Design the large wheel of a servo's first reduction stage.

- The motor's pinion has 11 teeth of module 0.3, 20 degree pressure angle, profile shift +0.4. Its axis is 9.6 mm away, and moulding errors can bring it 0.075 mm closer.
- The wheel carries the next pinion on a spigot, 2.925 mm across and 1.2 mm long, which also runs on the axle.
- From the bush face under the wheel, the next gear begins 1.55 mm up.
- The housing is 17.3 mm wide here.

It turns at up to 3,880 rpm, reversing all the time, and passes 0.028 N m at stall. Mass matters in the whole servo. Light grease, some wear dust. 30,000 a year.

Centres of 9.6 mm and module 0.3 make 64 teeth in the pair, so the wheel has 53. With a shift of −0.4 and the teeth set in by 0.03 mm, it measures 16.2 mm over the tips and fits the 17.3 mm housing.

The tooth force is only 0.028 / 0.00795 = 3.5 N. On a 1.2 mm face that bends the teeth with about 30 MPa, so strength doesn't call for steel. 7075 aluminium weighs about 0.6 g here against 1.9 g in brass. Hard anodising gives the teeth a surface that resists wear.

The wheel is turned from bar and hobbed on its bore, which keeps the teeth true to it. The bore is 2.9 mm, 0.025 under the spigot for a press fit, and is plugged during anodising.

The pair is cut with 0.08 mm of backlash. The coating takes 0.025 of it. If the axes close by 0.075 mm, that uses 2 x 0.075 x tan 20° = 0.055, just what is left.

The flanks then just clear, but with standard tips and roots the tips wouldn't. Each gear's tips would clear the other's roots by 0.25 x 0.3 = 0.075 mm, and the coating adds 0.0125 mm to the wheel's tips and roots. With the axes at their closest, they would jam by 0.0125 mm. So the wheel's tips and roots are both set in by 0.03 mm: its outside diameter is 16.20 mm instead of 16.26 and its root diameter 14.85 mm instead of 14.91, both measured before coating. That leaves 0.0175 mm.

CAD program (build123d, mm):

```python
"""First wheel."""

import math
from build123d import *

MESH_1 = (0.3, 11, 53, 0.4, 0.08)  # the wheel's anodising takes 0.025 of it; the centres may close by 0.075
PINION_THINNING = 0.01  # the wheel's teeth give the rest of the backlash
PRESSURE_ANGLE = 20


def wheel_of(mesh):
    return dict(module=mesh[0], teeth=mesh[2], shift=-mesh[3], backlash=mesh[4] - PINION_THINNING)


LEAD_IN = 0.15
WHEEL_1_T = 1.2
SPIGOT_1_D = 2.9
TEETH_SET_IN = 0.03  # of the wheel's tips and roots, which clear the pinion's when the coating is on and the centres close


def teeth(module, teeth, shift, backlash, z=0, pressure_angle=PRESSURE_ANGLE, set_in=0):
    """An involute gear's section at height z, with a tooth on +X; its tips and roots are set in by set_in."""
    alpha, pitch = math.radians(pressure_angle), module * teeth / 2
    base, tip, root = pitch * math.cos(alpha), pitch + module * (1 + shift) - set_in, pitch - module * (1.25 - shift) - set_in
    involute = lambda a: math.tan(a) - a
    thickness = module * (math.pi / 2 + 2 * shift * math.tan(alpha)) - backlash
    half = lambda r: thickness / (2 * pitch) + involute(alpha) - involute(math.acos(min(base / r, 1)))
    polar = lambda r, a: (r * math.cos(a), r * math.sin(a))
    radii = [root + (tip - root) * k / 4 for k in range(5)]
    step = 2 * math.pi / teeth
    with BuildSketch(Plane.XY.offset(z)) as section:
        with BuildLine():
            for k in range(teeth):
                a = k * step
                Spline(*[polar(r, a - half(r)) for r in radii])
                ThreePointArc(polar(tip, a - half(tip)), polar(tip, a), polar(tip, a + half(tip)))
                Spline(*[polar(r, a + half(r)) for r in reversed(radii)])
                ThreePointArc(polar(root, a + half(root)), polar(root, a + step / 2), polar(root, a + step - half(root)))
        make_face()
    return section.sketch


def half_section(points):
    """A closed (radius, height) profile in the XZ plane, to revolve."""
    with BuildSketch(Plane.XZ) as profile:
        Polygon(*points, align=None)
    return profile.sketch


def bore(d, z0, z1, lead_in=LEAD_IN):
    """The half section of a through hole with a lead-in at each mouth."""
    r = d / 2
    return half_section([(0, z0), (r + lead_in, z0), (r, z0 + lead_in), (r, z1 - lead_in), (r + lead_in, z1), (0, z1)])


mesh = MESH_1
thickness = WHEEL_1_T
hole = SPIGOT_1_D

with BuildPart() as wheel:
    extrude(teeth(**wheel_of(mesh), set_in=TEETH_SET_IN), thickness)
    revolve(bore(hole, 0, thickness), Axis.Z, mode=Mode.SUBTRACT)

result = wheel.part
```
